- Turns the feed shaft of a ball launcher; driven by a nylon pinion, running dry.
- Datum: shaft's axis, z 0 at the shaft's lower end, up positive.
- Shaft: 7.94 mm, with a flat 3.0 from the axis from z 0 to 10.2 and full round above; lower end tapped M4.
- A bush's flange faces the gear at z 10.8; the shaft needs a little end play there.
- Pinion: 36 teeth, module 1.5, 20°, teeth thinned 0.225 mm for backlash, centre distance 81, from z -0.2 to 7.8.
- Room: floor at z -4.2, free radius 59.
- Load: 1 N m either way at 30 rpm, with sudden reversals when balls jam.
- Quantity: 1,000 a year.

The centre distance fixes the teeth: 2 x 81 / 1.5 - 36 = 72. At the 54 mm pitch radius, 1 N m is 18.5 N on a tooth. With an 8 mm face that bends the tooth by only about 4 MPa, so plastic is ample. Acetal runs dry against nylon, and at this volume moulding costs less than cutting teeth.

To mould evenly, the gear is hollowed from below. That leaves a 2.5 mm web and a rim 2 mm deep under the tooth roots. The teeth are thinned by 0.225 mm, which with the pinion's gives 0.45 mm of backlash for moulding error and swelling.

A D-shaped bore takes the torque both ways. The hub is 13.8 mm across and runs from z -0.2 to 10.2. Its top bears on the step where the shaft's flat ends; its foot stands 0.2 mm proud of the shaft, so an M4 screw and washer pull it tight. That leaves 0.6 mm to the bush.

The model, in CadQuery:

```python
"""Feed gear. The shaft's axis is the z axis; the shaft's lower end, the brief's z 0, lies at z 9.2 here."""

import math
import cadquery as cq


def sin(degrees):
    return math.sin(math.radians(degrees))


def cos(degrees):
    return math.cos(math.radians(degrees))


def tan(degrees):
    return math.tan(math.radians(degrees))


def polar(radius, degrees):
    return (radius * cos(degrees), radius * sin(degrees))


WALL, DRAFT = 2.5, 1
MODULE = 1.5
GEAR_TEETH = 72
BACKLASH = 0.45
GEAR_LOW, GEAR_TOP = 9, 17
TOWER_LOW = 21
SHAFT_FLAT = 3
GEAR_HUB_TOP = TOWER_LOW - 1.6


def peg(r, root, tip, draft=DRAFT):
    """A round boss or pocket of radius r at height root that narrows toward height tip."""
    height = abs(tip - root)
    up = cq.Vector(0, 0, 1 if tip > root else -1)
    return cq.Workplane(obj=cq.Solid.makeCone(r, r - height * tan(draft), height, cq.Vector(0, 0, root), up))


def d_bore(d, flat, z0, z1, draft=0.55):
    """A bore with a flat toward +y, which has these sizes at its lower end."""
    grow = (z1 - z0) * tan(draft)
    r0, r1, flat1 = d / 2, d / 2 + grow, flat + grow
    x0, x1 = math.sqrt(r0 ** 2 - flat ** 2), math.sqrt(r1 ** 2 - flat1 ** 2)
    return (
        cq.Workplane("XY", origin=(0, 0, z0))
        .moveTo(-x0, flat).threePointArc((0, -r0), (x0, flat)).close()
        .workplane(offset=z1 - z0)
        .moveTo(-x1, flat1).threePointArc((0, -r1), (x1, flat1)).close()
        .loft(ruled=True)
    )


def spur_gear(teeth, phase):
    """A moulded involute wheel, 20 degrees: rim and web."""
    pitch = MODULE * teeth / 2
    base, root, tip = pitch * cos(20), pitch - 1.25 * MODULE, pitch + MODULE
    involute = lambda r: math.degrees(math.sqrt(max(r * r / base ** 2 - 1, 0)) - math.acos(min(base / r, 1)))
    half = lambda r: 90 / teeth - math.degrees(BACKLASH / 4 / pitch) + involute(pitch) - involute(r)
    toothed = cq.Workplane("XY", origin=(0, 0, GEAR_LOW)).moveTo(*polar(root, phase - half(root)))
    for k in range(teeth):
        a = phase + 360 * k / teeth
        if k > 0:
            toothed = toothed.lineTo(*polar(root, a - half(root)))
        toothed = (
            toothed
            .threePointArc(polar(pitch, a - half(pitch)), polar(tip, a - half(tip)))
            .lineTo(*polar(tip, a + half(tip)))
            .threePointArc(polar(pitch, a + half(pitch)), polar(root, a + half(root)))
        )
    wheel = toothed.close().extrude(GEAR_TOP - GEAR_LOW)
    return wheel.cut(peg(root - 2, GEAR_LOW, GEAR_TOP - WALL))


result = (
    spur_gear(GEAR_TEETH, 0)
    .union(peg(6.9, GEAR_TOP - 1, GEAR_LOW))
    .union(peg(6.9, GEAR_TOP - 1, GEAR_HUB_TOP))
    .cut(d_bore(8, SHAFT_FLAT + 0.03, GEAR_LOW, GEAR_HUB_TOP))
)
```
